A plug-in coil has two round brass pins, 1.6 across and 9 mm apart. Each needs a contact that hangs from a circuit board and grips the pin as the coil slides on. The yearly need is 40,000.

- The pins run parallel to the board, their axes 6 mm below its underside.
- The board is 1.6 thick. Each contact has two 1.0 mm holes, 2 mm apart, in a line square to its pin.
- Measured from that line of holes back along the pin, the pin's end stops about 7 mm away.
- An insulating rib, 3 mm wide, stands between the two pins near the mouth.
- Grip: at least 2 N on each side of the pin, kept through coil changes and the valve's vibration.
- Coil and board sit on different pieces, so the contact must follow a pin that is slightly out of place.
- Current: 0.31 A at most. The joint to the board is soldered.

Grip and solder tails can come from one strip. The contact is blanked from spring-hard phosphor bronze 0.4 thick, formed, and tinned.

Two leaves, 4 mm wide, rise from a common back and lean inward by 12° until they meet the pin. There they turn outward by 45°, and the 1.8 mm lips guide the pin in. They touch it 9.4 mm from the back, 2.2 mm behind the pin's end. The heels and the back are the same thin strip and bend too, so each side acts like a straight leaf about 11.1 mm long, and the stiffness is 110,000 × 4 × 0.4³ / (4 × 11.1³) = 5.1 N/mm. Forming each leaf about 0.49 mm too close therefore gives 2.5 N, to be tested.

A stalk 2.8 wide and 4 long joins the back to the board. It can twist, so the leaves follow a pin that is out of line. It ends in two 0.8 tails that pass 1 mm through the board, and the crotch between them sets the height. The lips clear the rib by 0.7 mm.

The model, in OpenSCAD:

```openscad
// Coil socket. The pin's axis is z, and the pin comes in from +z; the back's outer face
// lies at z = 0 and the line of holes at z = 0.2. The board is toward +y, its underside at y = 6.

$fn = 96;

BODY_H = 46;
TOP = BODY_H / 2;
PIN_D = 1.6;
PIN_X = 29;
SOCKET_Z = PIN_X - TOP;
BOARD_T = 1.6;
BOARD_Z = 12;
CLIP_T = 0.4;
CLIP_W = 4;
CLIP_BACK = 3.4;
CLIP_R = 0.8;
CLIP_LEAN = 12;
CLIP_KNEE = 45;
CLIP_LIP = 1.8;
CLIP_LEAF = (CLIP_BACK / 2 + (2 * CLIP_R + CLIP_T) * cos(CLIP_LEAN) - CLIP_R - CLIP_T - PIN_D / 2) / sin(CLIP_LEAN);
TAIL_W = 0.8;
TAIL_PITCH = 2;
TAIL_OUT = 1;
eps = 0.01;

function polar(r, angle) = r * [cos(angle), sin(angle)];

function arc(centre, r, from, to, steps = 32) =
    [for (i = [0:steps]) centre + polar(r, from + (to - from) * i / steps)];

// One face of a leaf, from the heel to the end of the lip.
function face(heel_r, knee_r) =
    let (
        heel = [CLIP_BACK / 2, CLIP_R + CLIP_T],
        knee = heel + polar(2 * CLIP_R + CLIP_T, CLIP_LEAN) + polar(CLIP_LEAF, 90 + CLIP_LEAN),
        lip = 90 + CLIP_LEAN - CLIP_KNEE
    )
    concat(
        arc(heel, heel_r, -90, CLIP_LEAN),
        arc(knee, knee_r, 180 + CLIP_LEAN, lip + 90),
        [knee + polar(knee_r, lip + 90) + polar(CLIP_LIP, lip)]
    );

function reversed(points) = [for (i = [len(points) - 1:-1:0]) points[i]];

// The back and its two leaves, bent from one strip.
module clip() {
    half = concat(face(CLIP_R + CLIP_T, CLIP_R), reversed(face(CLIP_R, CLIP_R + CLIP_T)));
    rotate([90, 0, 0])
        linear_extrude(CLIP_W, center = true)
            polygon(concat(half, [for (p = reversed(half)) [-p[0], p[1]]]));
}

// What the contact hangs from: it twists to let the leaves follow the pin,
// and ends in two tails that are soldered into the board.
module stalk() {
    out = (TAIL_PITCH + TAIL_W) / 2;
    gap = (TAIL_PITCH - TAIL_W) / 2;
    board = BOARD_Z - SOCKET_Z;
    r = CLIP_T / 2;
    linear_extrude(CLIP_T)
        offset(r = r) offset(r = -2 * r) offset(delta = r)
            difference() {
                translate([-out, 0])
                    square([2 * out, board + BOARD_T + TAIL_OUT]);
                translate([-gap, board])
                    square([2 * gap, BOARD_T + TAIL_OUT + eps]);
            }
}

union() {
    clip();
    stalk();
}
```
